Each battery pack of a small robot hangs upside down against the underside of a deck, and this part keeps it there. The pack is 72 mm long, 51 wide and 29 high, and weighs 290 g. On its long centre line, 47 mm either side of its middle, two M3 bushes stand 10 mm down from the deck. A foam cushion 6 mm thick goes between pack and holder and should end up about 4 mm thick.

Knocks of 10 g in any direction give 28 N. A circuit board begins 30 mm to one side of the pack's middle, and a cover lies 44 mm below the deck. Users swap packs with a hex key. We need 600 a year.

The pack must be held in three directions by something that leaves with two screws. A hat-shaped strap does that, laser-cut from 1.52 mm 5052-H32 and bent.

Its feet lie on the bushes, and its inside is 23.05 mm high, which leaves 4.05 mm for the foam. The legs are 73 mm apart and hold the pack's ends with 0.5 mm of play each. Two ears, 20 mm wide and 52 mm apart, hold its long sides. They overlap the pack by 9 mm and stay 2.5 mm from the circuit board.

At 25 mm wide the strap is strong enough: 28 N at mid-span gives at most 28 × 73 / 4 / (25 × 1.52² / 6) = 53 MPa. The screw holes are slots, 5 x 3.4 mm, since four bends in a row add up their errors along the strap.

The part in OpenSCAD (millimetres):

```openscad
// Battery strap. A hat over one pack, with an ear at each of the pack's long sides; z = 0 is the face of its feet that lies on the bushes, and +z points down, away from the deck.

$fn = 96;
eps = 0.01;

M3_CLEAR = 3.4;
BUSH_L = 10;
PACK_W = 51;
PACK_L = 72;
PACK_H = 29;
SHEET = 1.52;
BEND_R = 1.6;
STRAP_CORNER = 3;
PACK_PLAY = 1;
STRAP_W = 25;
STRAP_SPAN = PACK_L + PACK_PLAY;
STRAP_FOOT = 15;
STRAP_HOLE_Y = 47;
STRAP_SLOT = 5;
EAR_W = 20;
EAR_SPAN = PACK_W + PACK_PLAY;
EAR_H = 15;
FOAM_PAD_T = 6;
FOAM_PAD_SQUEEZE = 1.95;
STRAP_H = PACK_H + FOAM_PAD_T - FOAM_PAD_SQUEEZE - BUSH_L;

inner = STRAP_SPAN / 2;
outer = inner + SHEET;
top = STRAP_H + SHEET;
toe = outer + STRAP_FOOT;

// Points of a quarter-turn bend, from angle a to angle b
function arc(centre, r, a, b, steps = $fn / 4) =
    [for (i = [0:steps]) let (t = a + (b - a) * i / steps) centre + r * [cos(t), sin(t)]];

module both_sides() {
    for (side = [0, 1]) mirror([side, 0]) children();
}

module rounded_rect(size, r) {
    offset(r = r) square([size[0] - 2 * r, size[1] - 2 * r], center = true);
}

module hat_section() {
    crown = [inner - BEND_R, STRAP_H - BEND_R];
    ankle = [outer + BEND_R, SHEET + BEND_R];
    both_sides() polygon(concat(
        [[0, STRAP_H]],
        arc(crown, BEND_R, 90, 0),
        arc(ankle, BEND_R + SHEET, 180, 270),
        [[toe + eps, 0], [toe + eps, SHEET]],
        arc(ankle, BEND_R, 270, 180),
        arc(crown, BEND_R + SHEET, 0, 90),
        [[0, top]]
    ));
}

module ear_section() {
    bend = [EAR_SPAN / 2 - BEND_R, STRAP_H - BEND_R];
    tip = top - EAR_H - eps;
    both_sides() polygon(concat(
        [[0, STRAP_H]],
        arc(bend, BEND_R, 90, 0),
        [[EAR_SPAN / 2, tip], [EAR_SPAN / 2 + SHEET, tip]],
        arc(bend, BEND_R + SHEET, 0, 90),
        [[0, top]]
    ));
}

module hat() {
    intersection() {
        rotate([90, 0, 90])
            linear_extrude(STRAP_W + 2 * eps, center = true) hat_section();
        // Rounded corners of the feet
        translate([0, 0, -1])
            linear_extrude(top + 2) rounded_rect([STRAP_W, 2 * toe], STRAP_CORNER);
    }
}

module ears() {
    intersection() {
        rotate([90, 0, 0])
            linear_extrude(EAR_W + 2 * eps, center = true) ear_section();
        // Rounded corners of the ear tips
        translate([0, 0, top]) rotate([90, 0, 90])
            linear_extrude(EAR_SPAN + 2 * SHEET + 2, center = true)
                rounded_rect([EAR_W, 2 * EAR_H], STRAP_CORNER);
    }
}

module slot() {
    hull()
        for (side = [-1, 1])
            translate([0, side * (STRAP_SLOT - M3_CLEAR) / 2]) circle(d = M3_CLEAR);
}

difference() {
    union() {
        hat();
        ears();
    }
    for (side = [-1, 1])
        translate([0, side * STRAP_HOLE_Y, -eps])
            linear_extrude(SHEET + 2 * eps) slot();
}
```
